Behind the suction inlet of a pool robot, water slips in under the belly from the rear. Please design a lip that closes most of that gap, 20,000 a year.

Take the row of screws as y = 0, rearward positive, and the lip's seat as z = 0. The belly has five small bosses for 2.9 mm screws, at x = 0, ±50 and ±100, which end at z = 0, 1.3 mm below the belly. A rubber flap 1.5 mm thick lies round them and has to be held down by your part. The flap covers drain slots that start at y = 10, and must be free to bend before that. The inlet's rounded edge ends at y = -8.5 and reaches 83 mm to each side.

A flat floor is at z = -15.7. Don't drag on it: stay 3 mm clear, since the tracks have little grip. Steps and drain covers will hit the lip while the robot drives forward, and it must give way.

The section is the same from end to end, so the strip is extruded, cut to 224 mm and drilled in a jig. A mould would buy nothing here. TPU bends again and again without tearing. It must be a polyether grade, which stands chlorinated pool water; a polyester grade hydrolyses there and cracks.

A flange 2 mm thick runs from y = -8.5 to 4.5. It pinches the 1.5 mm flap in a gap of 1.3 mm, so one row of screws holds both, and it ends 5.5 mm ahead of the drain slots to let the flap bend.

The lip hangs from the flange's front edge, right at the inlet, so little room is left for water from behind. It is only 0.9 mm thick, thinning to 0.8, and leans rearward, so a step met while driving forward folds it back. Its tip is at -11.5, which leaves 4.2 mm over a flat floor. It adds no drag there, but some water still passes under it.

The model, in build123d:

```python
"""Suction strip."""

from build123d import *

SMALL_CLEAR = 3.2
STRIP_XS = (-100, -50, 0, 50, 100)
STRIP_L, STRIP_SECTION = 224, [(4.5, 0), (-8.5, 0), (-8.5, -2), (-6, -11.5), (-5.2, -11.5), (-7.6, -2), (4.5, -2)]


def pin(x, y, z0, z1, d):
    return Solid.make_cylinder(d / 2, abs(z1 - z0), Plane((x, y, min(z0, z1))))


def prism(points, plane, half):
    """A polygon on a plane, extruded by half to each side."""
    return Solid.extrude(Face(Wire.make_polygon([plane.from_local_coords((u, v, -half)) for u, v in points])), plane.z_dir * 2 * half)


with BuildPart() as strip:
    add(prism(STRIP_SECTION, Plane.YZ, STRIP_L / 2))
    add([pin(x, 0, -3, 0, SMALL_CLEAR) for x in STRIP_XS], mode=Mode.SUBTRACT)

result = strip.part
```
